Two cast covers close the belt pockets on either side of a robot's wrist, and each needs a seal. Positions are from the tilt axis: x along the wrist, z from its centre line.

- Cover rim: 4 mm wide and machined flat; outer edge at z = ±46.5 mm as far as x = 240 mm, then drawing in to ±44 mm at x = 268 mm; ends rounded at x = −47 and 310 mm.
- Pockets: half-width 41 mm, with a round end about the tilt axis. They narrow to 32.5 mm beside the screws at x = 58 and 178 mm, and from x = 250 mm to the end. One ends at x = 300 mm, the other at 268 mm.
- M4 screws at x = 58, 178 and 256 mm, z = ±38 mm.
- Squeezed height 0.85 mm, because the pulleys' clearance under the cover depends on it.
- Keeps out dust and splashes; oil mist is present.
- 800 a year.

A narrow, machined rim and a fixed height call for thin solid rubber: a soft foam would leave the height to the fitter's feel. NBR stands the oil mist. A 1 mm sheet squeezed to 0.85 mm gives 15 per cent.

The two pockets differ only at the end away from the tilt axis. I cut the window to the longer one, so the same gasket fits both sides; on the shorter side the extra window simply lies over solid metal.

The outline is 92 mm wide as far as x = 240 mm, with rounded ends at x = −46 and 309.5 mm, and stays just inside the cover's edge all the way round. That leaves a 5 mm strip along the pocket, 4.7 mm at its narrowest. Where the window steps in round the screws the strip widens to 13.5 mm, or 12 mm at the last pair, with room for the 4.5 mm holes. A steel-rule die cuts outline, window and holes at one stroke.

From x = 240 mm the outline draws in with the cover, to z = ±43.5 mm at x = 268 mm, 0.5 mm inside its edge, and then rounds the end at 43 mm radius. A plain half-round end of 46 mm radius would stand out beyond the cover by up to nearly 2 mm, from x = 250 to about 290 mm. At least 3 mm of the rim's 4 mm lies on rubber everywhere.

The part in build123d (millimetres):

```python
"""Wrist gasket, drawn flat: x as in the brief, the brief's z along y, and the thickness along z."""

import math
from build123d import *

CLEARANCE = {3: 3.4, 4: 4.5, 5: 5.5, 6: 6.6, 8: 9, 10: 11}
UP = (0, 0, 1)
FAR = (0, 1, 0)
REAR = (1, 0, 0)


def spot(way, x, y, z):
    """A place on a face that looks that way; its z points out of the metal."""
    return Location(Plane((x, y, z), x_dir=UP if way[0] else REAR, z_dir=way))


WRIST_SIDE = 58
POCKET_R = 41
POCKET_ENDS = [(268, 5), (300, 28)]  # x and corner radius of the end of the shorter pocket, and of the longer one
GASKET_T = 1
GASKET_R = 46
GASKET_END = 309.5
GASKET_TAPER_X = 240  # from here the outline draws in with the cover, to a half-width of 43.5 at x = 268
GASKET_END_Z, GASKET_END_R = 39.8, 43  # where the tapered sides would meet the end, and the radius of those corners
COVER_SCREWS = [spot(FAR, x, WRIST_SIDE, z) for x in (58, 178, 256) for z in (-38, 38)]


def outline(*corners):
    """A face on XY through (x, y) or (x, y, size): a size above 0 rounds that corner, one below 0 chamfers it."""
    edges, ends = [], []
    for k, corner in enumerate(corners):
        here, size = Vector(corner[:2]), corner[2] if len(corner) > 2 else 0
        back, on = ((Vector(corners[(k + step) % len(corners)][:2]) - here).normalized() for step in (-1, 1))
        half = math.acos(max(-1, min(1, back.dot(on)))) / 2
        reach = size / math.tan(half) if size > 0 else -size
        ends.append((here + back * reach, here + on * reach))
        if size > 0:
            edges.append(Edge.make_tangent_arc(ends[-1][0], -back, ends[-1][1]))
        elif size < 0:
            edges.append(Edge.make_line(*ends[-1]))
    edges += [Edge.make_line(a[1], b[0]) for a, b in zip(ends, ends[1:] + ends[:1]) if (a[1] - b[0]).length > 1e-6]
    face = Face(Wire(edges))
    return face if face.normal_at().Z > 0 else -face


def turned(*corners):
    """The solid that a profile of (radius, z) corners sweeps about z."""
    return Solid.revolve(Plane.XZ * outline(*corners), 360, Axis.Z)


def bore(spots, d, depth, lead=0, over=0):
    """Holes into a face, with a lead-in chamfer; over clears what stands above the face."""
    mouth = [(d / 2 + lead, 0), (d / 2, -lead)] if lead else [] if over else [(d / 2, 0)]
    top = [(0, over), (d / 2 + lead, over)] if over else [(0, 0)]
    tool = turned(*top, *mouth, (d / 2, -depth), (0, -depth))
    add([s * tool for s in spots], mode=Mode.SUBTRACT)


def belt_room_corners(end, corner, inset=0):
    """The pocket in either side of the wrist body, as (x, z), round the bosses of the cover's screws."""
    r = POCKET_R - inset
    edge = []
    for x in sorted({s.position.X for s in COVER_SCREWS}):
        edge += [(x - 9 - inset, r, 5), (x - 6 - inset, r - 8.5, 3), (x + 6 + inset, r - 8.5, 3), (x + 9 + inset, r, 5)]
    edge[-2:] = [(end - inset, r - 8.5, corner)]
    return [(-r, -r, r), *[(x, -z, c) for x, z, c in edge], *edge[::-1], (-r, r, r)]


def belt_room(end, corner, inset=0):
    return outline(*belt_room_corners(end, corner, inset))


GASKET_HALF = [(-GASKET_R, GASKET_R, GASKET_R), (GASKET_TAPER_X, GASKET_R), (GASKET_END, GASKET_END_Z, GASKET_END_R)]
GASKET_CORNERS = [(p[0], -p[1], *p[2:]) for p in GASKET_HALF] + GASKET_HALF[::-1]
GASKET_HOLES = [Pos(s.position.X, s.position.Z, 0) for s in COVER_SCREWS]
face = outline(*GASKET_CORNERS) - belt_room(*POCKET_ENDS[1])
thickness = GASKET_T
holes = GASKET_HOLES
d = CLEARANCE[4]

with BuildPart() as part:
    extrude(face, thickness)
    bore([Pos(h.position.X, h.position.Y, thickness) for h in holes], d, thickness)

result = part.part
```
